When the crew charge a breaker by hand, a link must pass the handle's stroke on to a pawl carrier on the cam shaft, whose axis lies 71 mm behind and 73 mm above the handle's pivot. The handle's arm has its 8 mm pin at 44 mm radius and swings from 68° to 18° below the rearward horizontal; the carrier has an 8 mm pin at 62 mm radius, should start 60° below that horizontal, and must advance the pawl by three teeth of 10° with some run-up. Arm and carrier run in parallel planes with a gap of 5.2 mm between them for the link, a 200 N pull on the 208 mm handle has to be carried, and 1,000 links are needed a year.

The two starting positions put the pins 104.5 mm apart, and that is the link's length. Over the handle's 50° it turns the carrier by about 35°, which is three teeth and 5° of run-up.

At the end of the stroke arm and link stand at 53°, so the push is greatest there: 200 × 208 / (44 × sin 53°) = 1.2 kN. Past the hole, an eye of 16 mm leaves 8 × 4.76 = 38 mm², or 31 MPa. Arm and carrier lie on opposite sides of the link, so the push is also 5 mm out of line at each end. If the two plates on a pin share that moment, it adds 1,180 × 2.5 / 30 = 98 MPa. S355 carries the sum easily.

The plate is 4.76 mm thick and keeps about 0.2 mm of play on either side in the gap. Nothing calls for a bend, so the link is a straight laser-cut bar with round ends. Both holes are reamed to 8 mm, since they are bearings.

The model, in FreeCAD:

```python
"""Handle link, laid along y; the origin is the middle of its hole for the arm's pin, not the handle's pivot."""

import FreeCAD as App
import Part
from FreeCAD import Vector

LINK_T = 4.76
HANDLE_LINK = 104.5


def blank(t, profile):
    """A flat piece across X, about its middle plane."""
    face = Part.Face(profile)
    return face.translated(Vector(-t / 2, 0, 0)).extrude(Vector(t, 0, 0))


def pierce(shape, d, *centres):
    holes = [Part.makeCylinder(d / 2, LINK_T + 2, Vector(-LINK_T / 2 - 1, y, z), Vector(1, 0, 0))
             for y, z in centres]
    return shape.cut(holes)


length = HANDLE_LINK
d = 8
r = 8

profile = Part.Wire([
    Part.LineSegment(Vector(0, 0, -r), Vector(0, length, -r)).toShape(),
    Part.Arc(Vector(0, length, -r), Vector(0, length + r, 0), Vector(0, length, r)).toShape(),
    Part.LineSegment(Vector(0, length, r), Vector(0, 0, r)).toShape(),
    Part.Arc(Vector(0, 0, r), Vector(0, -r, 0), Vector(0, 0, -r)).toShape(),
])

result = pierce(blank(LINK_T, profile), d, (0, 0), (length, 0))
Part.show(result)
```
